Turning a knob shifts a bronze nut, which rotates a wafer chuck. This screw joins the two. Distances are from the drive block's front face.

- Nut: 1/4-28, 16 mm long, moves ±6.24 mm about a point 76 mm behind. Its end stops must be on the screw, so that a forced knob doesn't load the bearings. An M5 nut can serve as the rear one.
- Bushes: 8 mm bore, centred 2.5 and 29.5 mm behind.
- Thrust bearings, 8 mm bore: one ends 9 mm in front, the other 41 mm behind. A 2 mm spacer and an M8 x 1 lock nut close the rear one. Thrust is 520 N either way.
- The screw enters from the front; beyond 48 mm behind, the passage is 8.5 mm wide.
- Knob: 8 mm bore, reaches from 9.5 to 95.5 mm in front, with a 12.5 x 2.5 mm recess. Two set screws at right angles, 56 mm in front. A hand may press 150 N across its end.
- 150 a year.

A hand on the knob's end decides the material. It acts 98 mm from the middle of the front bush: 150 N x 98 mm / 49.7 mm³ = 296 MPa in the 7.97 mm shank. Annealed 303 would yield at some 240 MPa; 17-4PH aged to H1150 bears about 725.

Thrust goes through a collar, 12 x 3 mm, on the front bearing and through the lock nut on the rear one. The knob's set screws, on two flats 0.5 mm deep, then carry none of it.

The shank ends in a shoulder 61.8 mm behind the datum, which is the front stop. The 1/4-28 thread runs from there to a second shoulder 28.5 mm further back, where the M5 nut sits as the rear stop. A forced knob squeezes the bronze nut against the screw itself. At the rear stop the bronze nut rubs the M5 nut in the direction that unscrews it, so thread-locking compound holds the M5 nut, and the lock nut too.

Diameters fall toward the rear, 8, 6.35 and 5 mm, so each nut passes over the thread behind its own.

The screw is turned between centre and chuck, with journal and threads in one chucking. The flats are milled last.

The part in build123d (millimetres):

```python
"""Theta screw. Its collar takes the thrust one way and its lock nut the other; the knob's set screws carry only torque."""

from math import radians, tan
from build123d import *

THETA_SWING = 5.7
RELIEF = 0.5
SLIP = 0.03
LEAD_IN = 0.5
FLAT_DEPTH = 0.5
FLAT_L = 6
STUB_D = 6.8
THETA_Y0 = -76
ARM_R = 62.5
THETA_THREAD = 6.35
THETA_BUSH = (8, 11, 12)  # ISO 2795; 150 N on the knob's end is 700 N on the front one, or 7 MPa of the 20 that it bears
THETA_NUT_L = 16
THETA_STROKE = ARM_R * tan(radians(THETA_SWING))
COLLAR_D = 12
COLLAR_T = 3
THETA_STOPS = [THETA_Y0 + s * (THETA_STROKE + THETA_NUT_L / 2) for s in (-1, 1)]
STOP_NUT, STOP_STUD_L, THETA_RELIEFS_D, THETA_RELIEF_W = (5, 8, 4.7), 6, (3.9, 5), 1.5
FLANGE_T = 9
THETA_SET = 46.5
THETA_KNOB_Z = FLANGE_T + RELIEF
X, Y, Z = Vector(1, 0, 0), Vector(0, 1, 0), Vector(0, 0, 1)
CUT = Mode.SUBTRACT


def oblong(u0, u1, v0, v1, r=0):
    return [(u0, v0, r), (u1, v0, r), (u1, v1, r), (u0, v1, r)]


def outline(corners):
    """A sketch through corners (u, v) or (u, v, radius)."""
    face = Face(Wire.make_polygon([c[:2] for c in corners]))
    for u, v, *r in corners:
        if r and r[0]:
            face = face.fillet_2d(r[0], [min(face.vertices(), key=lambda p: abs(p.X - u) + abs(p.Y - v))])
    return face


def turned(profile, mode=Mode.ADD):
    """Revolves a sketch of (radius, z) about Z."""
    revolve(Plane.XZ * outline(profile), Axis.Z, mode=mode)


def rods(places, way, d, length, mode=Mode.ADD):
    with Locations(*[Plane(tuple(p), z_dir=way) for p in places]):
        Cylinder(d / 2, length, align=(Align.CENTER, Align.CENTER, Align.MIN), mode=mode)


def screw_flats(z, d=STUB_D):
    """The two flats that a knob's set screws bear on, on a shaft along Z."""
    with Locations(*[Plane(Z * z + way * (d / 2 - FLAT_DEPTH), x_dir=Z, z_dir=way) for way in (X, Y)]):
        Box(FLAT_L, d, d, align=(Align.CENTER, Align.CENTER, Align.MIN), mode=CUT)


stud, r, shank = STOP_NUT[0] / 2, THETA_THREAD / 2, (THETA_BUSH[0] - SLIP) / 2
(rear, front), tip, end = THETA_STOPS, THETA_STOPS[0] - STOP_STUD_L, THETA_KNOB_Z + THETA_SET + 5
with BuildPart() as screw:
    turned([(0, tip), (stud - LEAD_IN, tip), (stud, tip + LEAD_IN), (stud, rear), (r, rear), (r, front), (shank, front),
            (shank, end - LEAD_IN), (shank - LEAD_IN, end), (0, end)])
    rods([(0, 0, FLANGE_T)], Z, COLLAR_D, COLLAR_T)
    for shoulder, relief in zip(THETA_STOPS, THETA_RELIEFS_D):
        turned(oblong(relief / 2, shank, shoulder - THETA_RELIEF_W, shoulder), CUT)
    screw_flats(THETA_KNOB_Z + THETA_SET, THETA_BUSH[0])

result = screw.part
```
